A spraying drone breaks its liquid into drops with a pair of spinning discs. This is the lower one; it catches the liquid and throws it off its rim.

Datum: the underside of the upper disc's hub, z up.

- Shaft: 6 mm with a flat 2.4 mm from its axis, ending at z −5.8. A cover and an M3 screw hold the disc from below.
- The hub above is 10 mm across. Liquid falls through an opening round it, out to 14 mm radius.
- The upper disc's underside slopes from z 1 at 14 mm radius to z 0 at its rim, 36 mm radius.
- Speed: up to 14,000 rpm, with 10 litres a minute.
- Drop size must follow the speed, so the liquid may not slip on the disc.
- Pesticides, fertilisers and daily rinsing.
- Yearly need: 100,000.

Drop size depends on rim speed, so the liquid has to reach the rim turning with the disc. Twelve radial vanes carry it outward from 17 to 35 mm radius. They end 0.2 mm below the datum, so they don't rub on the upper disc. Its underside slopes, so the gap is 1.1 mm at their inner ends and narrows to 0.25 mm at their outer ends, where they almost close against it. Beyond that disc's rim, 24 short teeth split the film before it leaves.

The disc is 84 mm across, which gives 62 m/s at 14,000 rpm. The plate is 2 mm thick and flat, so a mould that opens along the shaft forms it with all the vanes on one side. PP-GF30 resists the chemicals and stays stiff.

The bore has a flat that drives the disc, with 0.05 mm of play there. Hub and plate together are 6 mm high, 0.2 mm more than the shaft reaches, so the screw clamps the disc and not the shaft's end.

CAD program (FreeCAD, mm):

```python
"""Lower disc. z is up, and the underside of the upper disc's hub is at z -11."""

from math import radians, tan

import FreeCAD as App
import Part
from FreeCAD import Vector


def rect(w, h, at=(0, 0), z=0.0):
    corners = [Vector(at[0] + i * w / 2, at[1] + j * h / 2, z) for i, j in ((1, 1), (-1, 1), (-1, -1), (1, -1))]
    return Part.makePolygon(corners + corners[:1])


def pad(w, h, at, z0, z1, draft):
    """A rectangle drawn from z0 to z1; it has its size at z0 and narrows by the draft."""
    inset = abs(z1 - z0) * tan(radians(draft))
    return Part.makeLoft([rect(w, h, at, z0), rect(w - 2 * inset, h - 2 * inset, at, z1)], True, True)


def grip_ribs(count, radius, size, z0, z1):
    rib = pad(*size, (radius, 0), z0, z1, 1)
    return [rib.rotated(Vector(0, 0, 0), Vector(0, 0, 1), 360 * (k + 0.5) / count) for k in range(count)]


def flatted(d, flat, z0, z1):
    rod = Part.makeCylinder(d / 2, z1 - z0, Vector(0, 0, z0))
    return rod.common(Part.makeBox(2 * d, 2 * d, z1 - z0, Vector(flat - 2 * d, -d, z0)))


disc = Part.makeCylinder(42, 2, Vector(0, 0, -17))
hub = Part.makeCone(5.2, 5, 4, Vector(0, 0, -15))
disc = disc.fuse(hub).removeSplitter()
disc = disc.multiFuse(grip_ribs(12, 26, (18, 1.4), -15.5, -11.2) + grip_ribs(24, 39.5, (3, 1.6), -15.5, -10))
disc = disc.cut(flatted(6.1, 2.45, -18, -10))

result = disc.removeSplitter()
Part.show(result)
```
